- Ties the two drive plates of a tracked carrier together at the very rear, and is the first thing to touch when it reverses into something.
- Datum: the chassis centreline and the tie's own front face.
- Drive plates, 10 mm thick, occupy 220 to 230 mm on each side. They butt on the front face and rest 18 mm deep on the top.
- A skid plate 320 mm wide laps 35 mm under it.
- A 30 mm square post stands on top at 260 mm to the left, its middle 15 mm behind the front face.
- The tracks' inner edges are at 290 mm on each side.
- A 3 mm cap is welded over each end.
- Both tracks at peak push 11.8 kN against a wall.
- Fully loaded, the carrier weighs 1,860 kg and reverses at up to 2.1 km/h.
- Welded in place, outdoors; 100 a year.

Knocks and pushes from behind are the hard case, so the tube lies flat, with its long side in the direction of the blow. I use S355 hollow section 50 × 25 × 2 mm, sawn to length.

Against a flat wall, 11.8 kN spreads over the face. Between the drive plates this bends the tube with 495 N m, or 148 MPa on 3,350 mm³. The same push on a post at mid-width would give about 395 MPa and bend it. I accept that for a bumper, though a bent one must be cut out and a new one welded in. A knock at full speed is worse than the push: 1,860 kg at 0.58 m/s bring about 310 J, and on such a post the tube takes up only about 6 J before it yields, so it bends there too.

The length of 564 mm carries the post's full width on the left and leaves 8 mm to each track, of which the end caps take 3.

A 4 mm vent for welding sits in the underside at 185 mm, between the skid's edge and the drive plate, where nothing covers it.

The part in CadQuery (millimetres):

```python
"""Rear tie. x runs to the right from the chassis centreline and z upward; the origin is in the middle of the section, so the front face is at y = 25."""

import cadquery as cq

RACK_TUBE = (50, 25, 2)
VENT_D = 4
REAR_TIE_HALF = 282
VENTS = {"tie": 185}  # along each tube


def corner_r(section):
    return 2 * section[2]


section = RACK_TUBE
w, h, wall = section
start = -REAR_TIE_HALF
end = REAR_TIE_HALF
vent = VENTS["tie"]

bore = (
    cq.Workplane("YZ", origin=(start, 0, 0))
    .rect(w - 2 * wall, h - 2 * wall)
    .extrude(end - start)
    .edges("|X")
    .fillet(corner_r(section) - wall)
)

tube = (
    cq.Workplane("YZ", origin=(start, 0, 0))
    .rect(w, h)
    .extrude(end - start)
    .edges("|X")
    .fillet(corner_r(section))
    .cut(bore)
)

result = tube.cut(
    cq.Workplane("XY", origin=(vent, 0, 0)).circle(VENT_D / 2).extrude(-h)
)
```
